The first mirror of a laser cutter stands on a small foot that must slide during alignment and then stay put. Design the seat between that foot and the frame.

Datum is the middle of the seat, x along the frame member. The member is a level 40 x 40 mm steel tube with a 3 mm wall, its axis 8 mm behind the datum. The foot is 20 mm in x, 64 mm in y and 8 mm thick. Two M5 screws at y = ±22 mm hold it, and they reach 7 mm below its underside. It shifts 4 mm each way in x. The post above adjusts for height, so your thickness is free.

Foot, post and mirror weigh less than half a kilogram; hand force during alignment is the real load. The frame is welded and coated. 600 a year.

The screws are 44 mm apart across a tube only 40 mm wide, so they cannot both go into the tube. Its 3 mm wall would also give an M5 thread fewer than four turns.

A separate steel pad solves both. It is laser-cut from 8 mm S235, tapped M5 right through at ±22 mm, and welded to the tube. The screws' 7 mm reach is fully used and ends before the tube.

In x the pad is 28 mm: the 20 mm foot plus 4 mm of shift each way, so the foot never hangs over an edge. In y it is 64 mm, as long as the foot. It overhangs the tube by 20 mm in front and 4 mm behind, which 8 mm plate carries easily at this load. The corners are rounded to 3 mm.

The part in FreeCAD (millimetres):

```python
"""Post pad."""

import FreeCAD as App
import Part
from FreeCAD import Vector

FOOT_SCREWS = 44
POST_PAD = (28, 64, 8)


def both(half):
    return (-half, half)


width, length, t = POST_PAD
pad = Part.makeBox(width, length, t, Vector(-width / 2, -length / 2, 0))
pad = pad.makeFillet(3, [e for e in pad.Edges if e.BoundBox.ZLength > t / 2])

holes = [Part.makeCylinder(5 / 2, t, Vector(0, y, 0)) for y in both(FOOT_SCREWS / 2)]
pad = pad.cut(holes)

result = pad
Part.show(result)
```
